- Joins the top of a tubular post to the saddle that carries a coiled cable on a poolside caddy.
- Datum: the post's axis and its top end, height 0; up is positive.
- Post: 31.75 mm outside, 28.75 mm bore. A 3.8 mm hole faces front at −15.
- Saddle: rests on the post's end. Its socket is 25.6 mm across at 0, narrows upward by 0.5° a side, and has a 3.8 mm front hole at +16.
- Screws for both holes are 3.5 × 19 tapping screws, with heads seated 15.9 mm (post) and 15.3 mm (saddle) from the axis.
- Load: half of a 2 kg cable, and a side push of 18.5 N acting 217 mm above the joint.
- Outdoors, wet.
- Yearly need: 60,000.

This is a plug with two diameters. The lower 40 mm starts at 28.4 mm for the post, the upper 34 mm at 25.4 mm for the saddle. Both taper by 0.6° away from the shoulder between them, where the mould parts.

The side push gives 18.5 × 217 = 4.0 N·m at the joint. The upper tube, 25.4 mm outside and 20 mm inside, has a section modulus of about 990 mm³, so the stress is 4 MPa. PP is enough.

A solid plug would sink and cool slowly, so it is cored right through. That leaves little for a 19 mm screw to hold, so a web about 3 mm thick crosses the bore just in front of the axis. Each screw bites first in the front wall and then in the web. The 2.8 mm pilot holes need a small slide each.

The part in build123d (millimetres):

```python
"""Post connector. Plug between post and saddle"""

import math
from build123d import *

WALL = 3
DRAFT = 1
CADDY_POST_D = 31.75
CADDY_POST_WALL = 1.5
CADDY_POST_Z1 = 607
POST_BUTTON_Z = 592
SADDLE_SCREW_Z = 623
CONNECTOR_WEB = (-4.8, -1.4)
LOW = (Align.CENTER, Align.CENTER, Align.MIN)
ADD = Mode.ADD
CUT = Mode.SUBTRACT
ALONG = Plane.XZ  # sketches in x and z, extruded along -y


def slope(degrees):
    return math.tan(math.radians(degrees))


def pegs(spots, z0, z1, d, mode=ADD, draft=DRAFT, at=Plane.XY):
    """Round bosses or holes, d across at z0, narrowing toward z1 by the draft."""
    height = abs(z1 - z0)
    with Locations(*[at.location * Location((x, y, z0), (180 * (z1 < z0), 0, 0)) for x, y in spots]):
        if draft:
            Cone(d / 2, d / 2 - height * slope(draft), height, align=LOW, mode=mode)
        else:
            Cylinder(d / 2, height, align=LOW, mode=mode)


def raise_sketch(sketch, z0, z1, mode=ADD, draft=0, at=Plane.XY):
    """Extrudes a sketch from z0 to z1 of the plane, narrowing by the draft."""
    way = at.z_dir * math.copysign(1, z1 - z0)
    faces = [at.offset(z0).location * face for face in sketch.faces()]
    extrude([face if face.normal_at().dot(way) > 0 else -face for face in faces], amount=abs(z1 - z0), taper=draft, mode=mode)


def oblongs(spans, r=0):
    """Rectangles (x0, x1, y0, y1) with corners of radius r."""
    with BuildSketch() as plan:
        for x0, x1, y0, y1 in spans:
            with Locations(((x0 + x1) / 2, (y0 + y1) / 2)):
                if r:
                    RectangleRounded(abs(x1 - x0), abs(y1 - y0), r)
                else:
                    Rectangle(abs(x1 - x0), abs(y1 - y0))
    return plan.sketch


def blocks(spans, z0, z1, mode=ADD, draft=DRAFT, r=0, at=Plane.XY):
    """Rectangular pads, ribs or pockets, full size at z0."""
    raise_sketch(oblongs(spans, r), z0, z1, mode, draft, at)


with BuildPart() as plug:
    pegs([(0, 0)], 0, -40, CADDY_POST_D - 2 * CADDY_POST_WALL - 0.35, draft=0.6)
    pegs([(0, 0)], 0, 34, 25.4, draft=0.6)
    pegs([(0, 0)], -40, -WALL, 21.6, CUT)
    pegs([(0, 0)], -WALL, 34, 20, CUT)
    blocks([(-11.2, 11.2, *CONNECTOR_WEB)], 34, -22, draft=0.5)  # web that the screws bite into
    pegs([(0, POST_BUTTON_Z - CADDY_POST_Z1), (0, SADDLE_SCREW_Z - CADDY_POST_Z1)], 20, 0, 2.8, CUT, 0, ALONG)

result = plug.part
```
